On top of a machine's moving saddle a sheet hood covers a drive and carries cable chains. It needs a floor that ties it to the saddle. Origin: the drive's upright axis, y to the rear.

- The saddle offers the top edges of two 24 mm plates, at x = ±300, from y = -120 rearward, each with M8 threads at y = -70 and 270.
- The hood's inside is 814 mm wide and runs from y = -537 to 337. It is screwed on from front and rear, near its lower edge.
- The drive's motor, 180 mm square, rises through the floor. Below, a 250 mm flange, an adjuster reaching to y = 165 and an oil fitting at x = -150, y = -32 need service from above.
- An air block sits at x = 0, y = -300, held by two M5 screws 104 mm apart in y.
- Hood and chains put 500 N on the part ahead of the saddle plates, at the hood's front wall, 417 mm out.
- 12 a year.

More than 400 mm of the floor juts out ahead of the saddle plates, so it needs depth, not just thickness. Four edges are folded up 40 mm from one 5 mm S235 sheet. The two side flanges alone take 500 x 417 / (2 x 5 x 40² / 6) = 78 MPa, a third of the steel's yield strength.

The front and rear flanges also give the hood something to be screwed to. Five millimetres hold six turns of an M5 thread, so there and under the air block no nuts are needed.

The sheet is laser-cut, folded, drilled and powder-coated. It measures 872 mm front to rear and 804 mm across, which leaves 5 mm a side for putting the hood on. The hood's inside is 874 mm long: with about 0.1 mm of coat on each of the four faces that meet, a floor of that length would be 0.4 mm too long for the hood to go over it, before any error in folding. At 872 mm, 1.6 mm is left for such errors; the screws then draw the hood's walls against the floor. An opening of 420 x 400 mm round the drive's axis clears the motor and leaves flange, adjuster and oil fitting within reach. Four 9 mm holes lie over the saddle plates.

The part in CadQuery (millimetres):

```python
"""Hood floor, drawn upside down: z points down from its underside, and y to the front.
The origin is the middle of the sheet, 100 mm ahead of the drive's axis."""

import cadquery as cq

SIDES = (1, -1)


def both(*values):
    return [s * v for v in values for s in SIDES]


def grid(xs, ys):
    return [(x, y) for x in xs for y in ys]


CLEAR = {3: 3.4, 4: 4.5, 5: 5.5, 6: 6.6, 8: 9, 10: 11, 12: 13.5, 16: 17.5, 20: 22, 24: 26}  # ISO 273 medium
SHEET = 3
TREAD = 5
PLATE = 10
GRIND = 1
SEAT_STOCK = 6
SHIM_T = PLATE - GRIND
PAD_T, SEAT_T = [stock - SEAT_STOCK for stock in (25, 30)]
GUIDE_H = 60
Y_DRIVE_Y = 3860
RAM_W = 400
CHEEK_IN = RAM_W / 2 + PAD_T + GUIDE_H + SHIM_T
CHEEK_X = CHEEK_IN + SEAT_T / 2
HOOD_W = 820
HOOD_FRONT = 3320
HOOD_BACK = 4200
HOOD_L = HOOD_BACK - HOOD_FRONT
HOOD_Y = (HOOD_BACK + HOOD_FRONT) / 2
HOOD_FLOOR_SCREWS, HOOD_SCREWS, HOOD_SCREW_Z = (3790, 4130), both(250), 25
VALVE_BLOCK = (50, 80, 50)
MANIFOLD_AT = (0, 3560)
VALVE_SCREWS = both(VALVE_BLOCK[1] / 2 + 12)


def channel(w, length, depth, t):
    """A bent sheet along y, with its outer face on z = 0 and two flanges toward -z."""
    radius = 1.5 * t
    base = cq.Workplane("XY", origin=(0, 0, -depth))
    outer = base.box(w, length, depth, centered=(True, True, False)).edges("|Y and >Z").fillet(radius + t)
    inner = (
        cq.Workplane("XY", origin=(0, 0, -depth))
        .box(w - 2 * t, length, depth - t, centered=(True, True, False))
        .edges("|Y and >Z")
        .fillet(radius)
    )
    return outer.cut(inner)


def pan(w, h, depth, t):
    """A sheet whose outer face lies on z = 0, with four flanges toward -z and relieved corners."""
    sides = channel(w, h - 6 * t, depth, t)
    ends = channel(h, w - 6 * t, depth, t).rotate((0, 0, 0), (0, 0, 1), 90)
    return sides.union(ends)


window = (
    cq.Workplane("XY", origin=(0, HOOD_Y - Y_DRIVE_Y, -TREAD))
    .box(420, 400, TREAD, centered=(True, True, False))
    .edges("|Z")
    .fillet(30)
)

floor = pan(HOOD_W - 2 * SHEET - 10, HOOD_L - 2 * SHEET - 2, 40, TREAD)  # room for the hood to go over, coats included
floor = floor.cut(window)
floor = (
    floor.copyWorkplane(cq.Workplane("XY"))
    .pushPoints([(x, HOOD_Y - y) for x, y in grid(both(CHEEK_X), HOOD_FLOOR_SCREWS)])
    .hole(CLEAR[8], TREAD)
)
floor = (
    floor.copyWorkplane(cq.Workplane("XY"))
    .pushPoints([(MANIFOLD_AT[0], HOOD_Y - MANIFOLD_AT[1] + y) for y in VALVE_SCREWS])
    .hole(5, TREAD)
)
floor = (
    floor.copyWorkplane(cq.Workplane("XZ", origin=(0, -HOOD_L / 2, 0)))
    .pushPoints([(x, -HOOD_SCREW_Z) for x in HOOD_SCREWS])
    .hole(5, HOOD_L)
)

result = floor
```
